The blade motor of a robotic mower hangs in a round housing that slides up and down through the mower's floor. This part is the housing's wall. Heights are from its lower end.

- A base receives the lower end in a 76.3 mm recess, 3 mm deep. A lid closes the upper end at 96; four lugs under it, on a 70.5 mm circle, reach down to 93.
- Inside: a motor 57 mm across and 90 high, and four 4 mm tie rods on a 63.5 mm circle, which clamp lid and base together.
- Outside: a wiping seal for a 76.2 mm shaft. It travels between heights 7 and 57, under a guide bore of 76.6 mm. The upper end is pushed into the seal from below at assembly.
- At the lowest cut, a root pushes with 167 N sideways, 47 mm below the lower end; the guide begins at 57.
- Wet grass outside, motor heat inside. 1,000 a year.

The seal asks for a smooth 76.2 mm outside, which drawn tube has as bought. So I saw 6061-T6 tube to length and turn only the ends. Aluminium stands wet grass and lets the motor's heat out.

The tube's bore is 69.85 mm, a wall of 3.2 mm. It clears the tie rods by 1.2 mm. The root's push bends it with 167 x 104 = 17 N m at the guide, only 1.4 MPa, so a thicker wall would bring nothing.

The lid's lugs are wider than the bore. The top is therefore bored to 71 mm, 4 mm deep, which centres the lid and leaves 1 mm below the lugs, so the lid seats on the tube's end. Outside, the top has a slim taper, 1.5 mm long and 0.7 mm deep, that opens the seal's lip without cutting it. The foot has a 0.5 mm chamfer to enter the base. Drawn tube of this size may be 0.15 mm over on average, and more where it is out of round, but the base's recess leaves only 0.1 mm. So I also turn the outside of the lowest 4 mm, which the seal never reaches, to 76.2 mm at most.

CAD program (FreeCAD, mm):

```python
"""Carrier tube."""

import FreeCAD as App
import Part
from FreeCAD import Vector

CAN_D, CAN_BORE, CAN_H, CAN_SEAT = 76.2, 69.85, 96, (71, 4)


def turned(points):
    """(r, z) points revolved about z."""
    profile = [Vector(r, 0, z) for r, z in points]
    face = Part.Face(Part.makePolygon(profile + profile[:1]))
    return face.revolve(Vector(0, 0, 0), Vector(0, 0, 1), 360)


outer, inner, seat = CAN_D / 2, CAN_BORE / 2, CAN_SEAT[0] / 2

result = turned([
    (inner, 0),
    (outer - 0.5, 0),
    (outer, 0.5),
    (outer, CAN_H - 1.5),
    (outer - 0.7, CAN_H),
    (seat, CAN_H),
    (seat, CAN_H - CAN_SEAT[1]),
    (inner, CAN_H - CAN_SEAT[1] - 1),
])
Part.show(result)
```
